On top of a small robot's turning spindle, this part joins two upright side plates that carry the arm's shoulder. Below it lies a 48 mm flange with a central spigot, 21.98 mm across and 3 mm high, through which leads come up; four M4 screws go down through the flange into a gear wheel, 17 mm ahead of and behind the axis and 8 mm to each side. The side plates are 56 mm wide, stand 35 mm apart with their lower edges level with the flange's top, and have M4 clearance holes 10.5 mm and 3 mm dowel holes 24 mm either side of the middle, all 6 mm up; the arm tips the part with up to 8 N m forward or 5 N m sideways, and 60 are made yearly.

The side plates set the footprint: a plain block, 56 × 35 mm, whose two long faces hold them parallel. I mill it from aluminium and drill both faces in one jig, because any error there would skew the shoulder's bearings.

It is 12 mm high, so the side holes lie at mid-height. A 22 mm bore right through takes the spigot and lets the leads pass.

Sideways tipping is the hard case for the screws: 5 N m over the 16 mm between their rows is 310 N, or about 160 N for each M4. Their heads sink 4.2 mm into the top, out of the leads' way.

The M4 threads for the side plates are 7.5 mm deep, and their core holes stop short of the bore. They clear the head wells by 1.6 mm, as the wells end 1.8 mm above the threads' axes. Dowels in 2.98 mm holes, 8 mm deep, place the plates, so the screws only clamp.

CAD program (CadQuery, mm):

```python
"""Yoke block."""

from math import radians, tan
import cadquery as cq

PITCH = {1.6: 0.35, 2: 0.4, 3: 0.5, 4: 0.7}  # ISO 261 coarse
CLEAR = {1.6: 2, 2: 2.4, 3: 3.4, 4: 4.5}  # ISO 273 medium; coarse for M1.6
CAP_HEAD = {1.6: (3, 1.5), 2: (3.8, 1.5), 3: (5.5, 2.5), 4: (7, 3)}  # ISO 4762: head, key
LEAD_IN = 0.4
PIN_GRIP = 0.02
BLOCK_SPIGOT = 22
BLOCK_SCREWS = [(x, y) for x in (-17, 17) for y in (-8, 8)]
SLOT_W = 35
YOKE_W = 56
BLOCK_H = 12
CHEEK_SCREW_X = 10.5
CHEEK_DOWEL_X = 24


def drilled(d, depth):
    """A blind hole down from the origin, with the drill's point."""
    tip = depth + d / 2 / tan(radians(59))
    return (
        cq.Workplane("XZ")
        .polyline([(0, 0), (d / 2, 0), (d / 2, -depth), (0, -tip)])
        .close()
        .revolve(360, (0, 0), (0, 1))
    )


def tapped(d, depth):
    """A blind thread down from the origin; its core hole goes three pitches deeper."""
    thread = cq.Workplane("XY").circle(d / 2).extrude(-depth)
    return thread.union(drilled(d - PITCH[d], depth + 3 * PITCH[d]))


yoke = (
    cq.Workplane("XY")
    .box(YOKE_W, SLOT_W, BLOCK_H, centered=(True, True, False))
    .faces(">Z")
    .workplane(origin=(0, 0, BLOCK_H))
    .hole(BLOCK_SPIGOT)
    .faces(">Z")
    .edges("%CIRCLE")
    .chamfer(LEAD_IN)
    .faces(">Z")
    .workplane(origin=(0, 0, BLOCK_H))
    .pushPoints(BLOCK_SCREWS)
    .cboreHole(CLEAR[4], CAP_HEAD[4][0] + 0.5, 4 + 0.2)
)

screw_hole = tapped(4, 7.5).solids().val()
dowel_hole = drilled(3 - PIN_GRIP, 8).solids().val()
for side in (">Y", "<Y"):
    yoke = (
        yoke.faces(side)
        .workplane(origin=(0, 0, BLOCK_H / 2))
        .pushPoints([(-CHEEK_SCREW_X, 0), (CHEEK_SCREW_X, 0)])
        .cutEach(lambda loc: screw_hole.moved(loc), True)
        .faces(side)
        .workplane(origin=(0, 0, BLOCK_H / 2))
        .pushPoints([(-CHEEK_DOWEL_X, 0), (CHEEK_DOWEL_X, 0)])
        .cutEach(lambda loc: dowel_hole.moved(loc), True)
    )

result = yoke
```
